- Purpose: brace an upright plate that carries a track sprocket, so that the track's pull can't swing it sideways.
- Datum: rear end of the track beam's top, at its inboard edge; x forward, y outboard, z up.
- Beam: top face at z 0, from x 0 forward, 160 mm wide, 3 mm steel.
- Upright plate: 12 mm steel, outboard face at y 0, front end at x 55, reaching back past the sprocket axis at x -134, z 42.
- Load: 3 kN forward at the sprocket, y 80.
- Keep clear of a housing flange of 52 mm radius on that axis, y 0 to 12, and of a frame leg at x 59.
- Mud and water. 800 a year, two per machine.

The pull acts 80 mm outboard of the plate, so it tries to turn the plate about a vertical line with 3 kN x 80 mm = 240 N m. A flat piece lying level in the corner resists that in its own plane, where it is stiffest.

I cut it from 6 mm S235 plate by laser, with no bends. It is 135 mm long, and welded along the upright plate from x -80 to 55. Its front 55 x 55 mm lies on the beam's top and is welded there.

Behind the beam it tapers from 55 to 12 mm. The 12 mm toe ends about 13 mm from the housing flange. The piece is flat and plain, so turned over it serves the other side.

The model, in FreeCAD:

```python
"""Drive gusset. The origin is its rear corner on the upright plate, at mid-thickness: x -80, y 0, z 3 from the brief's datum."""

import FreeCAD as App
import Part
from FreeCAD import Vector

BEAM_REAR = -450
DRIVE_PLATE_FRONT = -395
GUSSET_T, GUSSET_REAR, GUSSET_W, GUSSET_TOE = 6, -530, 55, 12


def outline(points, z):
    return Part.Face(Part.makePolygon([Vector(x, y, z) for x, y in points + points[:1]]))


length = DRIVE_PLATE_FRONT - GUSSET_REAR
profile = outline([(0, 0), (length, 0), (length, GUSSET_W), (BEAM_REAR - GUSSET_REAR, GUSSET_W), (0, GUSSET_TOE)], -GUSSET_T / 2)
gusset = profile.extrude(Vector(0, 0, GUSSET_T))

result = gusset
Part.show(result)
```
